- Base of a sonar housing round a laser scanner's head. Datum: robot's centre line above its front axle, at the supports' tops; y back, z up, in mm.
- Supports: 8 mm wide at x ±110, M4 posts at y −38/4; their uprights start at y 16.
- Scanner head, passing through: 155 wide, front rounded about y −15.
- Housing wall stands on the outline (±25.5, −135), (±74.8, −121.8), (±118.9, −96.3), then straight back.
- Seven sensor clips, M3 from below, 20.5 behind the wall's outer face at (0, −135), (±50.1, −128.4), (±96.8, −109), (±118.9, −70), facing 0, 15, 30 and 90 degrees. Each must be pushed against its sensor.
- Two upright boards beside the head, centred on y −23: left M3 grid 62 x 42 at z 33.5, right 48 x 37 at z 30.5.
- Cover: z 63.5.
- 40 a year.

The scanner's head needs a large opening, and the boards need two upright walls beside it. So the metal from the opening is bent up as the walls. One sheet of 2 mm 5052-H32, laser-cut, bent and powder coated, gives the floor and both shelves.

The shelves stand at x ±80, 2.5 mm from the head, and are 74 mm long. They end 3 mm below the cover. Each has four holes for press-in posts. In front, the opening keeps 2.5 mm from the scanner and has slanted corners, which leave more floor for the sensors.

The left board's posts set the size of both shelves, which run from y −60 to 14 and up to z 60.5. The centres of the left shelf's outer holes lie 6 mm from the ends and the top edge, about what an M3 press-in post needs. With 2 mm less at each end and at the top, only 4 mm would be left, and the edge would bulge and the post sit loose.

The outer edge follows the housing wall. At the back the floor stops at y 14, 2 mm before the uprights.

The clip screws run in slots that point along each sensor's axis and allow 0.8 mm each way. A clip can so be pressed against its sensor before it is tightened, as long as the bends of the wall have put the sensor within 0.8 mm of its drawn place.

The part in CadQuery (millimetres):

```python
"""Console floor. Lies on the cheeks (the brief's supports) round the scanner's head; the metal from its well stands up as a shelf for each board.

x and y are the brief's, but z counts from the ground: the supports' tops, the brief's z 0, lie at 276.5.
"""

from math import cos, radians, sin
import cadquery as cq

SIDES = (1, -1)  # left, right
CLEAR = {2: 2.4, 3: 3.6, 4: 4.8, 5: 5.5, 6: 6.6}  # ISO 273 clearance holes; coarse for M3 and M4, which join bent pieces
SETTING = 0.8  # how far a screw in a slot can be set each way
CLINCH_HOLE = {3: 4.2, 4: 5.4}
SHEET, THIN = 2, 1.5  # sheet thicknesses
BEND_R = {THIN: 1.5, SHEET: 2}  # inside radii
BEND = SHEET + BEND_R[SHEET]  # what a square bend takes of each leg
BOARD_EDGE = 4
CHEEK_X = 110
CONSOLE_TOP, CONSOLE_POST, CONSOLE_NOSE, CONSOLE_REAR = 340, 60, -135, 14
FACET, FACET_TURNS = 51, (15, 30)
CONSOLE_Z = CONSOLE_TOP - CONSOLE_POST - THIN
CHEEK_ARM_Z = CONSOLE_Z - SHEET
SIDE_SONAR_Y = -70
CONSOLE_POSTS = [(s * CHEEK_X, y) for s in SIDES for y in (-38, 4)]
CLIP_SCREW = 19
WELL_HALF, WELL_FRONT, SHELF_Y, SHELF_TOP = 80, -95, (-60, 14), 337  # the left board's posts stand 6 mm from the shelf's ends and top
SONAR_BOARD_SIZE = (70, 50)
SONAR_BOARD_Z = 310
RANGER_SIZE, RANGER_Z = (56, 45), 307  # Polaroid 6500 module


def level(z):
    """A workplane with x and y, facing up."""
    return cq.Workplane("XY", origin=(0, 0, z))


def mirrored(points):
    """A left half, and its right half running back."""
    return [*points, *[(-x, y) for x, y in reversed(points)]]


def corners(size, edge=BOARD_EDGE):
    return [(s * (size[0] / 2 - edge), t * (size[1] / 2 - edge)) for s in SIDES for t in SIDES]


SHELF_MIDDLE = sum(SHELF_Y) / 2
FACET_CORNERS = [(FACET / 2, CONSOLE_NOSE)]
for turn in FACET_TURNS:
    FACET_CORNERS.append((FACET_CORNERS[-1][0] + FACET * cos(radians(turn)), FACET_CORNERS[-1][1] + FACET * sin(radians(turn))))
CONSOLE_HALF = FACET_CORNERS[-1][0]
LEFT_SONARS = [((a[0] + b[0]) / 2, (a[1] + b[1]) / 2, turn) for a, b, turn in zip(FACET_CORNERS, FACET_CORNERS[1:], FACET_TURNS)] + [(CONSOLE_HALF, SIDE_SONAR_Y, 90)]
SONAR_SPOTS = [*LEFT_SONARS[::-1], (0, CONSOLE_NOSE, 0), *[(-x, y, -turn) for x, y, turn in LEFT_SONARS]]
CLIP_SCREWS = [(x - (THIN + CLIP_SCREW) * sin(radians(turn)), y + (THIN + CLIP_SCREW) * cos(radians(turn))) for x, y, turn in SONAR_SPOTS]

# The faceted outline of the console
floor = (
    level(CHEEK_ARM_Z)
    .polyline(mirrored([*FACET_CORNERS, (CONSOLE_HALF, CONSOLE_REAR)]))
    .close()
    .extrude(SHEET)
    .edges("|Z")
    .fillet(THIN + BEND_R[THIN])
)

edge = WELL_HALF + BEND + 1
well = mirrored([(edge, CONSOLE_REAR), (edge, SHELF_Y[0] - 3), (edge + WELL_FRONT - SHELF_Y[0] + 3, WELL_FRONT)])
floor = floor.cut(level(CHEEK_ARM_Z).polyline(well).close().extrude(SHEET))

for s, size, z in ((1, SONAR_BOARD_SIZE, SONAR_BOARD_Z), (-1, RANGER_SIZE, RANGER_Z)):
    shelf = (
        cq.Workplane("XZ", origin=(0, SHELF_Y[1], 0))
        .moveTo(s * WELL_HALF, SHELF_TOP)
        .lineTo(s * WELL_HALF, CHEEK_ARM_Z + BEND)
        .tangentArcPoint((s * (WELL_HALF + BEND), CHEEK_ARM_Z), relative=False)
        .lineTo(s * (edge + BEND), CHEEK_ARM_Z)
        .lineTo(s * (edge + BEND), CONSOLE_Z)
        .lineTo(s * (WELL_HALF + BEND), CONSOLE_Z)
        .tangentArcPoint((s * (WELL_HALF + SHEET), CHEEK_ARM_Z + BEND), relative=False)
        .lineTo(s * (WELL_HALF + SHEET), SHELF_TOP)
        .close()
        .extrude(SHELF_Y[1] - SHELF_Y[0])
    )
    board_holes = (
        cq.Workplane("YZ", origin=(s * (WELL_HALF + SHEET / 2) - SHEET / 2, 0, 0))
        .pushPoints([(SHELF_MIDDLE + a, z + b) for a, b in corners(size)])
        .circle(CLINCH_HOLE[3] / 2)
        .extrude(SHEET)
    )
    floor = floor.union(shelf.cut(board_holes))

floor = floor.cut(level(CONSOLE_Z).pushPoints(CONSOLE_POSTS).circle(CLEAR[4] / 2).extrude(-SHEET))

# Slots, so that the clips' screws can be set
for screw, (_, _, turn) in zip(CLIP_SCREWS, SONAR_SPOTS):
    slot = level(CONSOLE_Z).pushPoints([screw]).slot2D(2 * SETTING + CLEAR[3], CLEAR[3], 90 + turn).extrude(-SHEET)
    floor = floor.cut(slot)

result = floor
```
